Background: this wheel takes power from one pinion in a servo and passes it to another that is fixed in its centre. Zero height is the top of the output gear's teeth, over which the wheel passes.

1. Driving pinion: 11 teeth, module 0.3, 20 degrees, shift +0.4, axis 8.85 mm away, teeth from −0.1 to 2.55 mm.
2. Centre pinion: 12 teeth, module 0.4, shift +0.5, turned down to 4.82 mm across where the wheel sits.
3. The output gear's 6.5 mm hub stands 10.8 mm away, on the other side.
4. A fixed bush face lies at 2.7 mm.
5. At stall: 90 N on the teeth, 0.65 N m to the centre pinion.
6. Greased; 50,000 a year.

The centre distance gives 2 × 8.85 / 0.3 = 59 teeth for the pair, so this wheel has 48, with a shift of −0.4 to match its pinion. It measures 14.76 mm over the tips and passes the output hub with 0.17 mm to spare.

I make it a plain flat disc, 2.2 mm wide. It sits 0.4 mm above the output teeth and 0.1 mm under the bush. At stall the flanks reach about 1,900 MPa, which calls for case-hardened 16MnCr5.

The hole is broached to the form of the centre pinion's teeth. At stall each of the 12 teeth passes about 24 N, roughly 60 MPa, so the press fit only has to keep the two together. The outer teeth are hobbed with the wheel held on that hole, which keeps both sets concentric.

CAD program (FreeCAD, mm):

```python
"""Upper wheel. Its lower face is z = 0 here, 0.4 mm above the brief's zero; it is the same either way up."""

import math

import FreeCAD as App
import Part
from FreeCAD import Vector


class Teeth:
    def __init__(self, module, count, shift, backlash=0.03, angle=20):
        self.module = module
        self.count = count
        self.shift = shift
        self.backlash = backlash
        self.angle = angle


upper_wheel_teeth = Teeth(0.3, 48, -0.4, 0.02)
upper_pinion_teeth = Teeth(0.4, 12, 0.5, 0.01)
upper_wheel_width = 2.2


def pitch_r(teeth):
    return teeth.module * teeth.count / 2


def tip_r(teeth):
    return pitch_r(teeth) + teeth.module * (1 + teeth.shift)


def root_r(teeth):
    return tip_r(teeth) - 2.25 * teeth.module


def half_tooth(teeth, r):
    """Degrees from the middle of an involute tooth to its flank at radius r."""
    angle = math.radians(teeth.angle)
    base = pitch_r(teeth) * math.cos(angle)
    thickness = teeth.module * (math.pi / 2 + 2 * teeth.shift * math.tan(angle)) - teeth.backlash
    there = math.acos(base / max(r, base))
    return math.degrees(thickness / (2 * pitch_r(teeth)) + math.tan(angle) - angle - math.tan(there) + there)


def polar(r, degrees):
    return Vector(r * math.cos(math.radians(degrees)), r * math.sin(math.radians(degrees)), 0)


def tooth_gaps(teeth, z):
    """All the gaps of a gear, as faces at height z; a tooth points along +x."""
    half_pitch, root, outside = 180 / teeth.count, root_r(teeth), tip_r(teeth) + 0.08 * teeth.module
    radii = [root + 0.3 * teeth.module + (outside - root - 0.3 * teeth.module) * k / 5 for k in range(6)]
    gaps = [half_pitch - half_tooth(teeth, r) for r in radii]
    flanks = []
    for side in (-1, 1):
        flank = Part.BSplineCurve()
        flank.interpolate([polar(r, side * a) for r, a in zip(radii, gaps)])
        flanks.append(flank.toShape())
    bottom = Part.Arc(polar(radii[0], -gaps[0]), Vector(root, 0, 0), polar(radii[0], gaps[0])).toShape()
    point = Vector(outside + teeth.module, 0, 0)
    upper = Part.LineSegment(polar(outside, gaps[-1]), point).toShape()
    lower = Part.LineSegment(point, polar(outside, -gaps[-1])).toShape()
    gap = Part.Face(Part.Wire([flanks[0], bottom, flanks[1], upper, lower]))
    gap.translate(Vector(0, 0, z))
    return [gap.rotated(Vector(0, 0, 0), Vector(0, 0, 1), half_pitch + k * 360 / teeth.count)
            for k in range(teeth.count)]


def toothed_hole(teeth, inner, outer, play):
    """Corners of a broached hole that takes these teeth between two radii; its own teeth are bevelled to clear the round roots."""
    foot = max(inner, root_r(teeth) + 0.3 * teeth.module)
    flank = [(r, half_tooth(teeth, r) + math.degrees(play / r)) for r in (foot, (foot + outer) / 2, outer)]
    if inner < foot:
        flank = [(inner, (flank[0][1] + 180 / teeth.count) / 2)] + flank
    tooth = [*[(r, -a) for r, a in flank], (outer, 0), *flank[::-1]]
    return [polar(r, a + k * 360 / teeth.count) for k in range(teeth.count) for r, a in tooth]


def seat_pilot(teeth):
    """The stock drill that opens a wheel for the broach."""
    return math.ceil(20 * root_r(teeth) + teeth.module) / 10


def pinion_seat(teeth):
    return toothed_hole(teeth, seat_pilot(teeth) / 2, pitch_r(teeth), 0)


teeth = upper_wheel_teeth
width = upper_wheel_width
pinion_teeth = upper_pinion_teeth

wheel = Part.makeCylinder(tip_r(teeth), width)
# Turn the cylinder's seam into a tooth gap, so that no tooth tip is split
wheel.rotate(Vector(0, 0, 0), Vector(0, 0, 1), 180 / teeth.count)

corners = pinion_seat(pinion_teeth)
seat = Part.Face(Part.makePolygon(corners + corners[:1])).extrude(Vector(0, 0, width))
wheel = wheel.cut(seat)
wheel = wheel.cut([gap.extrude(Vector(0, 0, width)) for gap in tooth_gaps(teeth, 0)])

result = wheel
Part.show(result)
```
